Close the outer end of the driven rotor's roller bearing and route its grease. The datum is the bearing holder's outer face. Hold the bearing's outer ring, 8 mm deep in a 90 mm bore. Round it lie a grease gallery, out to 100 mm, and an O-ring, out to 119 mm.

A 70 mm lock nut and, under it, a 74 mm tab washer turn in the middle at 3,500 rpm with the shaft, which stands 7 mm out, and 1.3 mm more when warm.

A screw-down grease cup goes on top, a relief plug below, both M10 x 1. Fresh grease may enter only the gallery, which leads behind the bearing. Used grease comes through the rollers and must reach the plug.

Four M10 screws with 16 mm heads sit on a 150 mm circle, at 45°. Seen from outside, the neighbouring rotor's cover is centred 144 mm to the left. Fifty a year.

Cup and plug must not share a room, or fresh grease would bypass the bearing. The upper port therefore meets only a 4 mm duct, which opens over the gallery, 47.5 mm from the axis. From the lower port a 6 mm hole runs into the room round the nut.

A spigot 89.96 mm across and 8 mm long holds the bearing's outer ring. Its 82 mm bore leaves the rollers' side open for grease, and clears the tab washer by 4 mm all round. The room beyond is 74 mm across and 14 mm deep: 2 mm round the nut, and 5.7 mm past the warm shaft end.

The dome is 120 mm across, which leaves 7 mm beside the screw heads. Its 30° cone gives both ports a surface square to the drill.

Nearly everything is round, so it is turned from S235; the ports, the screw holes and the flat are milled. The flat, 71.5 mm left of the axis, clears the neighbour by 1 mm.

The model, in FreeCAD:

```python
"""Driven grease cover.

The holder's outer face is z = 0, and +z points outward.
It is drawn upside down: -y is up, and the neighbour lies toward +x.
"""

import math

import FreeCAD as App
import Part
from FreeCAD import Vector

UP = Vector(0, 0, 1)
SIDES = (-1, 1)
UNC_12 = 12.7  # 1/2-13 UNC
DRILL_POINT = 0.3  # its height in diameters
CLEAR = {4: 4.5, 5: 5.5, 6: 6.6, 8: 9, 10: 11, 12: 13.5, UNC_12: 13.5, 14: 15.5, 16: 17.5}
SLIP = 0.04
LEAD_IN, EDGE = 1, 0.5  # chamfers where a fit begins, and on other machined edges
REAR_X = 1570
HOLDER_FLANGE_D = 176
HOLDER_CIRCLE = 150
HOLDER_FLAT = 71.5
FLOAT_X, FLOAT_D, FLOAT_L = 1616, 90, 20  # bearing NU210 C3: its inner ring runs warmer than its outer
REAR_HOLDER_T = 10
FLOAT_SHOULDER_D = 82
GREASE_DUCT = (4, 8)
GREASE_GALLERY = (100, 2.5)
REAR_BOSS_L = 64
GREASE_COVER_X, GREASE_COVER_T, GREASE_DOME, GREASE_DOME_D = REAR_X + REAR_BOSS_L + REAR_HOLDER_T, 12, 24, 120
GREASE_CONE = 30  # the slope of the dome, which has a grease cup above and a relief plug below
GREASE_THREAD = 10
GREASE_PITCH = 1
GREASE_TAPPED = 9
GREASE_DRILLED = 11
GREASE_RELIEF, WASHER_ROOM_Z, NUT_ROOM = (6, 24), 3, (74, 14)  # diameter and depth


def polar(r, angle):
    return r * math.cos(math.radians(angle)), r * math.sin(math.radians(angle))


def bolt_circle(d, n):
    """Places that straddle the centre lines."""
    return [polar(d / 2, (k + 0.5) * 360 / n) for k in range(n)]


def pointed_hole(place, way, d, depth):
    point = Part.makeCone(d / 2, 0, DRILL_POINT * d, place + way * depth, way)
    return Part.makeCylinder(d / 2, depth, place, way).fuse(point)


def disc(d, z0, z1):
    return Part.makeCylinder(d / 2, z1 - z0, Vector(0, 0, z0))


def circles_at(shape, z):
    """The circular edges on one level."""
    return [e for e in shape.Edges if isinstance(e.Curve, Part.Circle) and abs(e.CenterOfMass.z - z) < 1e-4]


def holder_flange(z0, z1):
    """A flange for four screws, with a flat on +x that clears its twin."""
    flange = disc(HOLDER_FLANGE_D, z0, z1)
    flange = flange.makeChamfer(EDGE, circles_at(flange, z0) + circles_at(flange, z1))
    flange = flange.cut(Part.makeBox(HOLDER_FLANGE_D, HOLDER_FLANGE_D, z1 - z0,
                                     Vector(HOLDER_FLAT, -HOLDER_FLANGE_D / 2, z0)))
    for x, y in bolt_circle(HOLDER_CIRCLE, 4):
        flange = flange.cut(Part.makeCylinder(CLEAR[10] / 2, z1 - z0, Vector(x, y, z0)))
    return flange


REAR_HOLDER_TOP = GREASE_COVER_X - FLOAT_X
GREASE_TOP_R = GREASE_DOME_D / 2 - (GREASE_DOME - GREASE_COVER_T) / math.tan(math.radians(GREASE_CONE))
GREASE_DUCT_R = (FLOAT_D + GREASE_GALLERY[0]) / 4


def grease_port(side):
    """Mouth and inward direction of a port halfway up the dome's cone."""
    z, y = polar(1, GREASE_CONE)
    mouth = Vector(0, side * (GREASE_DOME_D / 2 + GREASE_TOP_R) / 2, (GREASE_COVER_T + GREASE_DOME) / 2)
    return mouth, Vector(0, -side * y, -z)


cup_side = -1

spigot = REAR_HOLDER_TOP - FLOAT_L

dome = Part.makeCone(GREASE_DOME_D / 2, GREASE_TOP_R, GREASE_DOME - GREASE_COVER_T, Vector(0, 0, GREASE_COVER_T))
dome = dome.makeFillet(5, circles_at(dome, GREASE_DOME))

collar = disc(FLOAT_D - SLIP, -spigot, 0)
collar = collar.makeChamfer(LEAD_IN, circles_at(collar, -spigot))

cover = holder_flange(0, GREASE_COVER_T).fuse(dome).fuse(collar).removeSplitter()
cover = cover.cut(disc(FLOAT_SHOULDER_D, -spigot, WASHER_ROOM_Z))
cover = cover.cut(disc(NUT_ROOM[0], 0, NUT_ROOM[1]))

for side in SIDES:
    mouth, inward = grease_port(side)
    # the thread's cylinder starts well outside the dome
    cover = cover.cut(Part.makeCylinder(GREASE_THREAD / 2, 2 * GREASE_TAPPED, mouth - inward * GREASE_TAPPED, inward))
    cover = cover.cut(pointed_hole(mouth, inward, GREASE_THREAD - GREASE_PITCH, GREASE_DRILLED))

# The cup's port leads to the joint face, and only the relief port into the cover's room.
cover = cover.cut(pointed_hole(Vector(0, cup_side * GREASE_DUCT_R, 0), UP, *GREASE_DUCT))
cover = cover.cut(pointed_hole(*grease_port(-cup_side), *GREASE_RELIEF))

result = cover
Part.show(result)
```
